- Upper housing of a compressed-air regulator. Heights from its seat on the body, up positive.
- Body: M36 × 1 female thread, 8.5 mm deep, under a recess 38 mm wide and 1.5 deep.
- Clamps a ring, 28.6 to 34.6 mm in diameter, at −8.4.
- Stops a rising 22 mm plate at −4.5; 1,056 N in the proof test.
- Houses a spring of 18.4 mm and a nut, 19.05 mm across flats and 21 across corners, that slides between +16 and +30.2 without turning.
- Spindle: 11.8 mm journal; its 18 mm thrust washer pushes up at +33.2 with 678 N.
- Panel: 30.5 mm hole, 2 to 5 mm thick, rear face at +3.5, held by an M30 × 1.5 nut.
- Knob: two sprung lips, 12.15 mm from the axis, rest at +31 (locked) or +35. Twelve 1 mm keys, reaching 10.5 mm out, lock it in 24 positions, points at +36.6. Its hub, up to 15.8 mm wide, rests at +36.2.
- Relief air must escape.
- Moulds can't unscrew. 100,000 a year.

So many shapes in one piece call for moulding, and the thrust calls for glass-filled polyamide. The roof is 3 mm thick: 678 N round the 18 mm washer shears it at only 4 MPa. Both threads are turned after moulding, each with a relief groove for the tool.

Inside, a tapered hexagon, 19.35 mm across flats at the roof, guides the nut. Six ribs end at −4.5 and stop the plate. They touch it on about 17.4 mm², so the proof load gives 61 MPa.

Outside, a 32 mm shoulder carries the panel and a 30.3 mm land, 0.8 high, centres it. Eight flutes across the neck take a driver for tightening.

On top, 24 slots flare until they meet in ridges, so the keys find their way at any angle. Two grooves with a ring between hold the lips at either height. The upper groove's flank slopes, so a hard pull frees the knob for panel mounting. Two 2 mm vents let relief air out.

The model, in FreeCAD:

```python
"""Bonnet. z = 0 lies 56 mm below its seat on the body."""

import FreeCAD as App
import Part
from FreeCAD import Vector
from math import radians, tan

BODY_H = 57.5
DRAFT = 0.6
RECESS_Z = 56
BONNET_THREAD = 36
FINE_PITCH = 1
LEDGE_Z = 46
CHAMBER_D = 28.6
AIR_HOLE = 2
PLATE_Z = LEDGE_Z + 1
PLATE_H = 3.5
RELIEF_LIFT = 1
NECK_D = 30
BONNET_Z, FLANGE_D, SHOULDER_D, SHOULDER_Z, NECK_TOP, FLUTES = 47.6, 37.6, 32, 59.5, 71.5, 8
LAND_D, LAND_TOP = 30.3, SHOULDER_Z + 0.8  # centres the panel, so that it bears all round on the shoulder
TOWER_R, ROOF_Z, ROOF_TOP, CROWN_TOP, VENT_Z = 13.1, 89.2, 92.2, 96.2, 73
LOCK_TEETH, TEETH_R, KEY_R, KEY_T, POINT_ANGLE = 24, 8.2, 10.5, 1, 25
DETENT_ROOT = 12.05
DETENT_CREST = 12.85
LIP_Y = 12.15
LIP_Z = 87
RELEASE_SLOPE = 25
JOURNAL_D = 11.8
NUT_AF = 19.05
NUT_D = 21
KNOB_ANGLE = -15
PULL = 4
SEAM_ANGLE = 25  # where a flute, a rib and a lock slot swallow the seams of the turned faces


def lean(length, angle=DRAFT):
    """What a drafted face gains over that length."""
    return length * tan(radians(angle))


def symmetric(*points):
    """An outline from its right half."""
    return [*points, *[(-x, y) for x, y in reversed(points)]]


def about_z(shape, angle):
    return shape.rotated(Vector(0, 0, 0), Vector(0, 0, 1), angle)


def face(corners):
    return Part.Face(Part.makePolygon([*corners, corners[0]]))


def turned(*points):
    """A solid of revolution about z, from the corners (radius, z) of its section."""
    section = about_z(face([Vector(r, 0, z) for r, z in points]), SEAM_ANGLE)
    return section.revolve(Vector(0, 0, 0), Vector(0, 0, 1), 360)


def rod(d, z0, z1):
    return Part.makeCylinder(d / 2, z1 - z0, Vector(0, 0, z0))


RELIEF_W = 1.5 * FINE_PITCH


def groove(d, z, width):
    """What a grooving tool takes away, down to diameter d."""
    return turned((d / 2, z), (25, z), (25, z + width), (d / 2, z + width))


BONNET_FOOT = [(BONNET_THREAD / 2 - 0.7, BONNET_Z), (BONNET_THREAD / 2, BONNET_Z + 0.7), (BONNET_THREAD / 2, RECESS_Z)]
BONNET_NECK = [(NECK_D / 2 - 1, NECK_TOP), (NECK_D / 2, NECK_TOP - 1), (NECK_D / 2, LAND_TOP)]
BONNET_RELIEF_D, NECK_RELIEF_D, NECK_RELIEF_W = BONNET_THREAD - 1.4, NECK_D - 2, 1.6


def on_ramp(r, z):
    """A point of the face that slopes up and out from the lips' edge at height z."""
    return r, z + lean(r - LIP_Y, RELEASE_SLOPE)


def vent(side):
    """Through the tower's wall, under the knob's skirt; one at each side, as the nut stands before them at the highest settings"""
    return Part.makeCone(AIR_HOLE / 2 + lean(3.5, 1), AIR_HOLE / 2, 3.5,
                         Vector(side * (TOWER_R + 1), 0, VENT_Z), Vector(-side, 0, 0))


def radial(section, r0, r1):
    """A prism along x, from its section (y, z)."""
    return face([Vector(r0, y, z) for y, z in section]).extrude(Vector(r1 - r0, 0, 0))


def bonnet_moulding():
    tower_top = TOWER_R - lean(CROWN_TOP - NECK_TOP)
    guide_af, guide_d, rib_z = NUT_AF + 0.3, NUT_D + 0.3, PLATE_Z + PLATE_H + RELIEF_LIFT
    bonnet = turned((CHAMBER_D / 2, BONNET_Z), (18.15, BONNET_Z), (18.25, RECESS_Z), (FLANGE_D / 2, RECESS_Z), (FLANGE_D / 2, BODY_H),
                    (SHOULDER_D / 2 + 0.4, BODY_H + 0.1), (SHOULDER_D / 2 + 0.05, BODY_H + 0.5), (SHOULDER_D / 2, SHOULDER_Z), (LAND_D / 2, SHOULDER_Z),
                    (NECK_D / 2, NECK_TOP), (TOWER_R, NECK_TOP), (tower_top, CROWN_TOP - 1.4), (tower_top - 0.7, CROWN_TOP), (0, CROWN_TOP),
                    (0, NECK_TOP - 3), (11.6, NECK_TOP - 3), (11.75, 57.2), (CHAMBER_D / 2 - 0.1, 54.8))
    # Flutes across the neck thread, for the driver that tightens the bonnet on its flange with 12 N m
    section = face([Vector(x, y, SHOULDER_Z) for x, y in [(13.6, -2), (16, -3.2), (16, 3.2), (13.6, 2)]])
    flute = section.extrude(Vector(-lean(14, 1.5), 0, 14))
    for i in range(FLUTES):
        bonnet = bonnet.cut(about_z(flute, (180 + 360 * i) / FLUTES))
    # Ribs that centre the spring and stop the diaphragm plate
    rib_top = NECK_TOP - 2
    slim = lean(rib_top - rib_z)
    rib = Part.makeWedge(9 + slim, rib_z, -3.4 / 2 + slim, -3.4 / 2, 9,
                         9 + 6 - slim, rib_top, 3.4 / 2 - slim, 3.4 / 2, 9 + 6)
    rib = rib.rotated(Vector(0, 0, 0), Vector(1, 0, 0), 90)
    ribs = Part.makeCompound([about_z(rib, 30 + 60 * i) for i in range(6)])
    bonnet = bonnet.fuse(ribs.common(turned((0, rib_z), (14.6, rib_z), (14.6, 56), (12.2, 59), (12.2, NECK_TOP), (0, NECK_TOP))))
    # Hexagonal guide for the nut, journal hole and vents
    grow = lean(ROOF_Z - BONNET_Z, 0.5)
    guide = turned((0, BONNET_Z), (guide_d / 2 + grow, BONNET_Z), (guide_d / 2, ROOF_Z), (0, ROOF_Z))
    flats = radial(symmetric((guide_af / 2 + grow, BONNET_Z), (guide_af / 2, ROOF_Z)), -15, 15)
    for angle in (0, 60, 120):
        guide = guide.common(about_z(flats, angle))
    bonnet = bonnet.cut(guide).cut(rod(JOURNAL_D + 0.3, ROOF_Z, CROWN_TOP)).cut(vent(1)).cut(vent(-1))

    # Lock teeth: the slots' mouths flare until they meet in ridges
    def well(r):
        return turned((0, ROOF_TOP), (r, ROOF_TOP), (r + 0.1, CROWN_TOP), (0, CROWN_TOP))

    half, flare = KEY_T / 2 + 0.15, 1.7
    slot = symmetric((half, ROOF_TOP), (half, CROWN_TOP - flare), (half + lean(flare + 1, POINT_ANGLE), CROWN_TOP + 1))
    bonnet = bonnet.cut(well(TEETH_R))
    keyway = radial(slot, TEETH_R - 1, TOWER_R)
    keyways = [about_z(keyway, KNOB_ANGLE + (180 + 360 * i) / LOCK_TEETH) for i in range(LOCK_TEETH)]
    bonnet = bonnet.cut(keyways[0].multiFuse(keyways[1:]).common(well(KEY_R + 0.3)))
    # Two grooves for the knob's lips. 15 N pull them over the ring between; 45 N or more over the upper flank, and the knob is off
    return bonnet.cut(
        turned(on_ramp(TOWER_R, LIP_Z + PULL), on_ramp(DETENT_ROOT, LIP_Z + PULL), (DETENT_ROOT, LIP_Z + PULL - 0.65), (DETENT_CREST, LIP_Z + 2.45),
               (DETENT_CREST, LIP_Z + 0.8), (DETENT_ROOT, LIP_Z), (DETENT_ROOT, LIP_Z - 0.8), (TOWER_R, LIP_Z - 2.3))
    )


result = (
    bonnet_moulding()
    .cut(turned(*BONNET_FOOT, (20, RECESS_Z), (20, BONNET_Z)))
    .cut(groove(BONNET_RELIEF_D, RECESS_Z - RELIEF_W, RELIEF_W))
    .cut(turned(*BONNET_NECK, (20, LAND_TOP), (20, NECK_TOP)))
    .cut(groove(NECK_RELIEF_D, LAND_TOP, NECK_RELIEF_W))
    .removeSplitter()
)
Part.show(result)
```
